- Winds one end of a gate closer's spring and holds the setting. A loose bar turns it; a loose pin then locks it while the bar is still in.
- Datum: the front of the bracket's wall at its foot, carried up to the spring's axis. Plus is into the bracket.
- Wall: bore 12.0 mm, widening to 12.1 mm at the front, from about 0.2 to 6.3 mm.
- Behind it: a pocket 15 mm wide, ending at 16.9 mm, its floor 7 mm below the axis. The ribs on both sides end 2.5 mm below the axis; the pin rests on one.
- Spring: free bore 12.2 ±0.15 mm, 11.7 mm when wound, 17.8 mm outside, 2.8 mm wire, 6.7 mm pitch. Its inward tang is centred at −6.9 mm, 1.9 mm beside the axis.
- Pin 3 × 12 mm, bar 3 × 67 mm, both plated.
- Spring rate 0.76 N m a radian; settings no more than 1 N m apart.
- Load: 3 N m, about 400 N on the pin.
- Timber lies 11.5 mm below the axis. Outdoors, 100,000 a year.

Steps of 90 degrees would be 1.19 N m apart, so I take 60 degrees, which gives 0.8 N m. That means six holes, and bar and pin must not collide in them. Each hole is blind, 3.2 mm across, 2.7 mm beside the axis, and stops 0.9 mm past it. They alternate between rows at 8.2 and 12.2 mm, which leaves 0.8 mm of metal between the rows.

The plug is die-cast zinc, from a die split along its axis. The two holes that lie along the pull are cored; the other four are drilled. The die also forms the tang's groove and two pockets that lighten the journal between the rings that bear.

The journal is 11.7 mm, so it still turns once both parts are plated. An 18 mm collar, 2.5 mm thick, stops it against the wall. In the coil, a 12.5 mm seat grips the end turn and an 11.4 mm guide stays clear of the wound spring.

CAD program (FreeCAD, mm):

```python
"""Capstan plug."""

import FreeCAD as App
import Part
from FreeCAD import Vector
from math import cos, radians, sin, tan

LENGTH = 200
DRAFT, WALL_DRAFT, EDGE_R = 3, 1, 0.5
WIRE_D, COIL_R, PITCH = 2.8, 7.5, 6.7
COIL_X, FULL_TURNS = 27.1, 19
HOOK_R, HOOK_ANGLE, TANG_L = 1.5 * WIRE_D, 135, 2 * WIRE_D  # each end is hooked inward
PLUG_ROLL = 55  # the plug's groove from upright, with the spring unwound; it sets where the first lock falls
SHANK_D, SHANK_END_R = 11.4, 1.2
SEAT_GRIP, SEAT_LEAD = 0.3, 2  # the seat is this much over the bore of the free coil, which is held to 0.15 either way
GROOVE_PLAY, GROOVE_DRAFT = 0.15, 2  # groove for the tang
ADJ_L = 34
BORE_D = 12
PLUG_SHANK_L = 23.5
COLLAR_D, COLLAR_T = 18, 2.5
COLLAR_GAP = 2  # unmounted, the bracket stands this far off the collar
JOURNAL_D, JOURNAL_L, JOURNAL_ROOT_R = BORE_D - 0.3, 15, 0.2
CORE_X, CORE_D, CORE_WEB = 3.2, 3.5, 2  # the journal is cored from both sides, between the rings that bear
LOCKS, LOCK_ROWS = 6, (8.2, 12.2)  # blind holes in two rows, so that bar and pin never meet
LOCK_HOLE_D, LOCK_OFFSET, LOCK_PAST = 3.2, 2.7, 0.9  # each runs beside the axis to a floor past it, which sets the pin's depth
DRILL_POINT = 118


def slope(angle):
    return tan(radians(angle))


ADJ_X = LENGTH - ADJ_L
PLUG_X = ADJ_X - COLLAR_GAP
SEAT_D = 2 * COIL_R - WIRE_D + SEAT_GRIP
HOOK_LEAD = HOOK_ANGLE - 90
COIL_ANGLE = 360 * FULL_TURNS + 180 + PLUG_ROLL - 2 * HOOK_LEAD
COIL_L = PITCH * COIL_ANGLE / 360
GROOVE_HALF = WIRE_D / 2 + GROOVE_PLAY
TANG_Y = HOOK_R - (COIL_R - HOOK_R) * sin(radians(HOOK_LEAD))
TANG_Z = (COIL_R - HOOK_R) * cos(radians(HOOK_LEAD))
PLUG_TANG_X = COIL_X + COIL_L - PLUG_X
LOCK_FLOORS = [
    App.Placement(Vector(0, 0, 0), App.Rotation(Vector(1, 0, 0), 360 / LOCKS * i))
    * App.Placement(Vector(LOCK_ROWS[i % 2], -LOCK_OFFSET, -LOCK_PAST), App.Rotation())
    for i in range(LOCKS)
]
CORED_LOCKS = LOCK_FLOORS[::LOCKS // 2]  # the two that lie along the die's pull
DRILLED_LOCKS = [floor for i, floor in enumerate(LOCK_FLOORS) if i % (LOCKS // 2)]


def polygon_face(points):
    return Part.Face(Part.makePolygon(points + points[:1]))


def xz_face(points, y=0):
    return polygon_face([Vector(x, y, z) for x, z in points])


def circles(shape):
    return [e for e in shape.Edges if isinstance(e.Curve, Part.Circle)]


def tang_groove():
    """The room for a tang that lies at x = 0: open to +z and to -x. The hook lies over its rounded lip."""
    floor = TANG_Z - TANG_L - 2 * GROOVE_PLAY
    lip_r = HOOK_R - GROOVE_HALF - (TANG_Z - floor) * slope(GROOVE_DRAFT) - GROOVE_PLAY
    lip = TANG_Z + lip_r

    def half(z):
        return GROOVE_HALF + (z - floor) * slope(GROOVE_DRAFT)

    def long_edges(shape, z):
        return [e for e in shape.Edges
                if e.BoundBox.XLength > PLUG_SHANK_L and abs(e.CenterOfMass.z - z) < 0.01]

    outline = [(TANG_Y - half(floor), floor), (TANG_Y + half(floor), floor), (TANG_Y + half(COIL_R), COIL_R),
               (-COIL_R, COIL_R), (-COIL_R, lip), (TANG_Y - half(lip), lip)]
    groove = polygon_face([Vector(WIRE_D, y, z) for y, z in outline]).extrude(Vector(-2 * PLUG_SHANK_L, 0, 0))
    lip_edge = max(long_edges(groove, lip), key=lambda e: e.CenterOfMass.y)
    groove = groove.makeFillet(lip_r, [lip_edge])
    groove = groove.makeFillet(EDGE_R, long_edges(groove, floor))

    # the closed end is drafted
    reach = 2 * COIL_R
    room = xz_face(
        [(-3 * PLUG_SHANK_L, -reach), (GROOVE_HALF - reach * slope(DRAFT), -reach),
         (GROOVE_HALF + reach * slope(DRAFT), reach), (-3 * PLUG_SHANK_L, reach)],
        -reach,
    ).extrude(Vector(0, 2 * reach, 0))
    groove = groove.common(room)
    end = max(groove.Faces, key=lambda f: f.CenterOfMass.x)
    return groove.makeFillet(
        EDGE_R - 0.1, [e for e in end.Edges if floor - 1 < e.CenterOfMass.z < lip + 0.1]
    )


def stub(d, length, end_r):
    """A round stub from x = 0 toward +x, its end drafted both ways from the parting."""
    drafted = xz_face(
        [(-d, -d), (length - d * slope(DRAFT), -d), (length, 0), (length - d * slope(DRAFT), d), (-d, d)],
        -d,
    ).extrude(Vector(0, 2 * d, 0))
    bar = Part.makeCylinder(d / 2, 2 * length, Vector(0, 0, 0), Vector(1, 0, 0))
    bar = bar.rotated(Vector(0, 0, 0), Vector(1, 0, 0), -90)
    body = bar.common(drafted)
    return body.makeFillet(end_r, [e for e in body.Edges if isinstance(e.Curve, Part.Ellipse)])


def shank(length, seat):
    """What stands in the coil, from x = 0 toward +x: the end turn's seat, its lead, and a guide that the coil clears."""
    return (
        xz_face([(0, 0), (seat + SEAT_LEAD, 0), (seat + SEAT_LEAD, SHANK_D / 2), (seat, SEAT_D / 2), (0, SEAT_D / 2)])
        .revolve(Vector(0, 0, 0), Vector(1, 0, 0), 360)
        .fuse(stub(SHANK_D, length, SHANK_END_R))
    )


def plug_body():
    rise = (COLLAR_D - SEAT_D) / 2 * slope(WALL_DRAFT)
    collar = xz_face(
        [(-COLLAR_T - rise, 0), (rise, 0), (rise, -JOURNAL_D / 2), (0, -COLLAR_D / 2), (-COLLAR_T, -COLLAR_D / 2),
         (-COLLAR_T - rise, -SEAT_D / 2)]
    ).revolve(Vector(0, 0, 0), Vector(1, 0, 0), 360)
    collar = collar.makeFillet(EDGE_R, [e for e in circles(collar) if abs(e.Curve.Radius - COLLAR_D / 2) < 1e-4])
    coil_side = (
        shank(PLUG_SHANK_L, PITCH - PLUG_TANG_X - COLLAR_T)
        .rotated(Vector(0, 0, 0), Vector(0, 0, 1), 180)
        .translated(Vector(-COLLAR_T, 0, 0))
    )
    body = collar.fuse(stub(JOURNAL_D, JOURNAL_L, EDGE_R)).fuse(coil_side)
    body = body.makeFillet(
        EDGE_R,
        [e for e in circles(body) if e.Curve.Radius < COIL_R and -COLLAR_T - 1 < e.CenterOfMass.x < -COLLAR_T],
    )
    return body.makeFillet(
        JOURNAL_ROOT_R,
        [e for e in circles(body) if e.Curve.Radius < COIL_R and 0 < e.CenterOfMass.x < 1],
    )


def lock_hole(draft):
    """A blind hole, from its floor toward +z."""
    r = LOCK_HOLE_D / 2
    return xz_face(
        [(0, -r / slope(DRILL_POINT / 2)), (r, 0), (r + COIL_R * slope(draft), COIL_R), (0, COIL_R)]
    ).revolve(Vector(0, 0, 0), Vector(0, 0, 1), 360)


def journal_cores():
    depth = JOURNAL_D / 2
    core = Part.makeCone(CORE_D / 2, CORE_D / 2 + depth * slope(DRAFT), depth, Vector(CORE_X, 0, CORE_WEB / 2))
    core = core.makeFillet(EDGE_R, [min(core.Edges, key=lambda e: e.CenterOfMass.z)])
    return core.fuse(core.mirror(Vector(0, 0, 0), Vector(0, 0, 1)))


def plug_casting():
    plug = plug_body().cut(tang_groove().translated(Vector(PLUG_TANG_X, 0, 0))).removeSplitter()
    plug = plug.cut(journal_cores())
    for floor in CORED_LOCKS:
        hole = lock_hole(WALL_DRAFT)
        hole.Placement = floor
        plug = plug.cut(hole)
    return plug


plug = plug_casting()
for floor in DRILLED_LOCKS:
    hole = lock_hole(0)
    hole.Placement = floor
    plug = plug.cut(hole)

result = plug
Part.show(result)
```
